An oud's neck carries the fingerboard and holds the head against eleven strings that pull 400 N, about 3 to 5 mm above the soundboard's face. From a datum at the middle of the body joint on that face, the body ends in a half-round of 31 mm radius below a 2.2 mm soundboard, which is fitted later, with a cedar block 40 mm deep inside; the fingerboard is 2 mm thick and tapers from 62 mm wide to 41 mm at the nut, 195 mm away; and the pegbox bears on a 45° slant that starts at 199 mm and undercuts the neck, with a tongue 12 mm wide and 50 mm long reaching back through the full depth. The player's hand wants no more than 29 mm of depth 15 mm from the body and 21 mm at the nut, fingerboard included, a 50 N push may come on the pegbox's tip, 230 mm from the tongue's end, and 300 are made a year.

Mahogany, routed from both faces, is light and stable. The back is half an ellipse, 24 mm deep near the body and 17 mm at the nut end, or 26 and 19 mm with the fingerboard.

The weakest section lies at the inner end of the tongue's slot. Strings and push give 4.5 + 11.5 = 16.0 N m there. With the slot counted as empty, the stress is 16,000 × 10.75 / 10,400 = 17 MPa, about a fifth of mahogany's strength. The slot has 0.1 mm for glue on each side.

At the body the depth grows over the last 10 mm into a half-round heel, which covers the shell's end like a collar. Because the soundboard comes later, a dovetail can slide in from the front. It is 26 mm long and 24 mm deep, and narrows from 20 to 16 mm at its root, so pressing it home wedges the flanks and pulls the shoulder tight. Its corners have a 3.5 mm radius for the cutter.

The part in FreeCAD (millimetres):

```python
"""Neck."""

from math import pi, radians, sin, tan
import FreeCAD as App
import Part
from FreeCAD import Vector

SCALE = 610
BODY_L = 529
TOP_T = 2.2
GLUE = 0.1
BRIDGE_Y = 114
NUT_Y = BRIDGE_Y + SCALE
NECK_L = NUT_Y - BODY_L
NUT_W, JOINT_W = 41, 62
NECK_T_NUT, NECK_T_JOINT, HEEL_L = 17, 24, 10  # the heel is the collar too
DOVETAIL_L, DOVETAIL_W, DOVETAIL_FLARE, DOVETAIL_H, CORNER_R = 26, 20, 10, 24, 3.5
DOVETAIL_TAPER = 1 / 12
TONGUE_L = 50
TONGUE_W = 12
TONGUE_R = 4
SCARF = 45
NUT_SEAT = 4


def neck_half(y):
    return (JOINT_W + (NUT_W - JOINT_W) * (y - BODY_L) / NECK_L) / 2


def rounded(before, corner, after):
    """The arc that rounds a corner between its two neighbours."""
    u = (before - corner).normalize()
    v = (after - corner).normalize()
    angle = u.getAngle(v) / 2
    setback = CORNER_R / tan(angle)
    middle = (u + v).normalize() * (CORNER_R / sin(angle) - CORNER_R)
    return Part.Arc(corner + u * setback, corner + middle, corner + v * setback)


def dovetail(depth=0):
    """The tenon on the neck at a depth under the top, with its shoulder along Y = 0."""
    half, length = DOVETAIL_W / 2 - depth * DOVETAIL_TAPER, DOVETAIL_L
    tip = half + length * tan(radians(DOVETAIL_FLARE))
    outline = [(-2 * half, 0), (-half, 0), (-tip, -length), (tip, -length), (half, 0), (2 * half, 0)]
    points = [Vector(x, y, -TOP_T - depth) for x, y in outline]
    arcs = [rounded(*points[i:i + 3]) for i in range(4)]
    edges = [arcs[0].toShape()]
    for last, arc in zip(arcs, arcs[1:]):
        edges.append(Part.LineSegment(last.EndPoint, arc.StartPoint).toShape())
        edges.append(arc.toShape())
    return Part.Wire(edges)


def flat(points):
    return Part.Face(Part.makePolygon(points + points[:1]))


def end_face(skin, point, normal, closing):
    """The flat face between the rim of an open skin and the lines that close it."""
    rim = [
        e for e in skin.Edges
        if all(abs((v.Point - point).dot(normal)) < 1e-4 for v in e.Vertexes)
    ]
    lines = Part.makePolygon(closing).Edges
    return Part.Face(Part.Wire(Part.sortEdges(rim + lines)[0]))


def tongue_slot():
    width, length = TONGUE_W + 2 * GLUE, 2 * (TONGUE_L + GLUE)
    corner = Vector(-width / 2, NECK_L + NUT_SEAT - length / 2, -NECK_T_JOINT)
    slot = Part.makeBox(width, length, NECK_T_JOINT, corner)
    upright = [e for e in slot.Edges if abs(e.Vertexes[0].Z - e.Vertexes[1].Z) > 1]
    return slot.makeFillet(TONGUE_R + GLUE, upright)


slotted = True

end = NECK_L + NUT_SEAT
down = Vector(0, 0, -TOP_T)
sections, left, right = [], [], []
for y, drop in ((0, JOINT_W / 2), (HEEL_L, NECK_T_JOINT - TOP_T), (end, NECK_T_NUT - TOP_T)):
    half = neck_half(BODY_L + y)
    arc = Part.Ellipse(Vector(0, 0, 0), half, drop).toShape(pi, 2 * pi)
    arc = arc.rotated(Vector(0, 0, 0), Vector(1, 0, 0), 90).translated(Vector(0, y, -TOP_T))
    sections.append(Part.Wire([arc]))
    left.append(Vector(-half, y, 0))
    right.append(Vector(half, y, 0))

# back, top and sides of the neck
back = Part.makeLoft(sections, False, True)
faces = back.Faces + [flat([left[0], left[-1], right[-1], right[0]])]
for side in (left, right):
    faces.append(flat([side[0], side[-1]] + [p + down for p in reversed(side)]))
heel, nut_end = [
    end_face(back, left[i], Vector(0, 1, 0), [left[i] + down, left[i], right[i], right[i] + down])
    for i in (0, -1)
]
faces.append(nut_end)

# the tenon stands on the heel
profiles = [dovetail(depth) for depth in (0, DOVETAIL_H)]
tenon = Part.makeLoft(profiles, False, True)
faces += tenon.Faces
roots = [[v.Point for v in profile.Vertexes if abs(v.Y) < 1e-6] for profile in profiles]
for root in roots:
    faces.append(end_face(tenon, root[0], Vector(0, 0, 1), root))
faces += heel.cut(flat(roots[0] + roots[1][::-1])).Faces

shell = Part.makeShell(faces)
shell.sewShape()
neck = Part.makeSolid(shell)

scarf = flat([
    Vector(-JOINT_W, end, 0),
    Vector(-JOINT_W, end - NECK_T_JOINT * tan(radians(SCARF)), -NECK_T_JOINT),
    Vector(-JOINT_W, end + 1, -NECK_T_JOINT),
    Vector(-JOINT_W, end + 1, 0),
]).extrude(Vector(2 * JOINT_W, 0, 0))
neck = neck.cut(scarf)

if slotted:
    neck = neck.cut(tongue_slot())

result = neck
Part.show(result)
```
